Dielectric oil leaves the travelling work tank of an EDM machine by a spout. A fixed gutter catches it and passes it to the reservoir's return pipe.

Datum: the spout's middle at mid-travel, heights from the bed's top.
- Spout: 100 mm along the travel, 60 mm across, lower end at 58 mm. It moves 253 mm to each side, overrun included.
- Return pipe: hollow section 160 x 80 x 3, leaving to the rear, centred 450 mm to the right and 51 mm up.
- Support: two cross straps 220 mm to each side, tops at 6 mm.
- Above: a deck with its underside at 98 mm.
- Room: a moving cable chain passes 48 mm in front; the column stands 85 mm behind.
- Flow: up to an estimated 130 l/min of mineral oil when the full tank drains.
- Separate plates close the ends.
- 50 a year.

A spout that wanders 506 mm has to pour into one fixed pipe, so the gutter is a long trough: 860 mm, of which the spout sweeps 606. The pipe leaves beyond that sweep, at the right.

It is one piece of 1.9 mm DC01, laser-cut and bent to a U. The only oil-tight seams are then at the end plates and the pipe. It is powder-coated after welding.

The trough is 125 mm wide outside, which uses the room between cable chain and column and leaves the spout 13 mm in front. Its walls rise to the deck and give 90 mm of depth. I estimate that the oil stands 62 mm deep at 130 l/min; this is still to be tested.

The opening in the rear wall is 154 x 74 mm, the pipe's bore. Its lower edge lies 6 mm above the floor, because the pipe needs flat wall above the bend. A little oil therefore stays in the trough.

The part in CadQuery (millimetres):

```python
"""Gutter. The spout's middle at mid-travel is at X 0, Y 845, and the bed's top at Z 470; Y points to the rear."""

import cadquery as cq

SKIN = 1.9  # covers, 14 gauge
APRON_TOP = 568
BED_TOP = 470
GUTTER_X = (-315, 545)
GUTTER_Y = (800, 925)
GUTTER_Z = (BED_TOP + 6, APRON_TOP)
RETURN_X = 450
RETURN_Z = GUTTER_Z[0] + 45
RETURN_PIPE = (160, 80)
PIPE_WALL = 3
BEND = 2  # inner radius


def extent(span):
    return span[1] - span[0]


length, width, height = extent(GUTTER_X), extent(GUTTER_Y), extent(GUTTER_Z)

trough = (
    cq.Workplane("XY", origin=(GUTTER_X[0], GUTTER_Y[0], GUTTER_Z[0]))
    .box(length, width, height, centered=False)
    .faces("<Z").edges("|X").fillet(BEND + SKIN)
)
inside = (
    cq.Workplane("XY", origin=(GUTTER_X[0], GUTTER_Y[0] + SKIN, GUTTER_Z[0] + SKIN))
    .box(length, width - 2 * SKIN, height - SKIN, centered=False)
    .faces("<Z").edges("|X").fillet(BEND)
)

# the bore of the return pipe, through the back wall
bore = (
    cq.Workplane("XZ", origin=(RETURN_X, GUTTER_Y[1], RETURN_Z))
    .rect(RETURN_PIPE[0] - 2 * PIPE_WALL, RETURN_PIPE[1] - 2 * PIPE_WALL)
    .extrude(SKIN)
    .edges("|Y").fillet(PIPE_WALL)
)

result = trough.cut(inside).cut(bore)
```
